The side of a motor's terminal box has a test port shut by a slotted sealing screw. The screw's head stands proud and could be knocked or caught. Design a guard for it.

- Datum: centre of the port, on the box's flat side.
- The screw's head is 9.5 mm across and 3 mm high. A screwdriver must reach it with the guard in place.
- Two blind M3 threads, 6 mm deep, lie 9 mm above and below the port.
- The flat side is 28 mm high, and its nearest edge is 12 mm beside the port.
- Nothing on the guard may stand out further than the port screw's head.
- Workshop air with coolant mist. 3,000 a year.

A plate as thick as the screw's head is high does the whole job: at 3 mm the head lies flush in it and a blow lands on the plate. The hole is 10 mm, a quarter of a millimetre clear all round, and leaves the slot open to a screwdriver.

The outline is 26 x 16 mm, inside the 28 mm face. Two countersunk M3 x 8 screws, 18 mm apart, lie flush as well and reach 5 mm into the 6 mm threads. Between the port hole and each 6 mm screw head 1 mm of metal remains at the surface.

Aluminium 5052 sheet resists coolant without paint. The piece is flat, so a laser cuts it with no tool to pay for at 3,000 a year. The screw holes are then drilled and countersunk in a jig, and tumbling takes off the sharp edges.

The model, in build123d:

```python
"""Port plate. Guards the head of the screw that closes the port for the pressure test."""

from build123d import *

CLEARANCE = {3: 3.4, 4: 4.5, 5: 5.5, 6: 6.6}
PORT_W = 16
PORT_L = 26
PORT_T = 3
PORT_SCREWS, PORT_HOLE, PORT_HEAD_D = 18, 10, 6

with BuildPart() as plate:
    with BuildSketch():
        RectangleRounded(PORT_L, PORT_W, 1)
        Circle(PORT_HOLE / 2, mode=Mode.SUBTRACT)
    extrude(amount=PORT_T)
    with Locations((0, 0, PORT_T)), GridLocations(PORT_SCREWS, 1, 2, 1):
        CounterSinkHole(CLEARANCE[3] / 2, PORT_HEAD_D / 2, counter_sink_angle=90)

result = plate.part
```
